Cell-culture vessels are inoculated through a small port in the lid. This part closes the port, lets a hypodermic needle through and shuts again behind it.

- Seat: a flat steel face 14.6 mm across with a 5 mm needle bore in its middle.
- Above it: a screw cap with a 15 mm bore and a 7 mm window. Its inner face is meant to stand 2.4 mm above the seat. The user sets this on the M16 x 1 thread; there is no stop until the cap lands on the port's hexagon, at 0.9 mm.
- Holds 0.5 bar from below.
- Touches the culture's gas space, is wiped with ethanol and is steamed at 121 °C in place.
- The user replaces it by hand, without tools for the part itself.
- 300 a year.

A needle has to pass, and the hole has to close behind it, so the part is a plain disc of silicone, which also bears the steam. It is laser-cut from 3 mm sheet and needs no mould.

The thickness follows from the 2.4 mm that the cap leaves: 3 mm is squeezed by 20%, which takes 0.6 of a turn on the 1 mm thread after contact. No stop ends the turn there, so the user's instructions must give it: a little over half a turn once the cap touches the rubber.

At 14 mm across it drops into the 15 mm bore with 0.5 mm to spare all round. Squeezed freely it would spread to 14 / √0.8 = 15.7 mm. The cap's bore stops it short of that, so the rubber is also pressed inward, toward the needle's hole. Outside the 7 mm window a ring 3.5 mm wide stays clamped. Both faces are alike, so it can't go in upside down.

CAD program (FreeCAD, mm):

```python
"""Septum."""

import FreeCAD as App
import Part
from FreeCAD import Vector

SEPTUM_D = 14
SEPTUM_T = 3

septum = Part.makeCylinder(SEPTUM_D / 2, SEPTUM_T)

result = septum
Part.show(result)
```
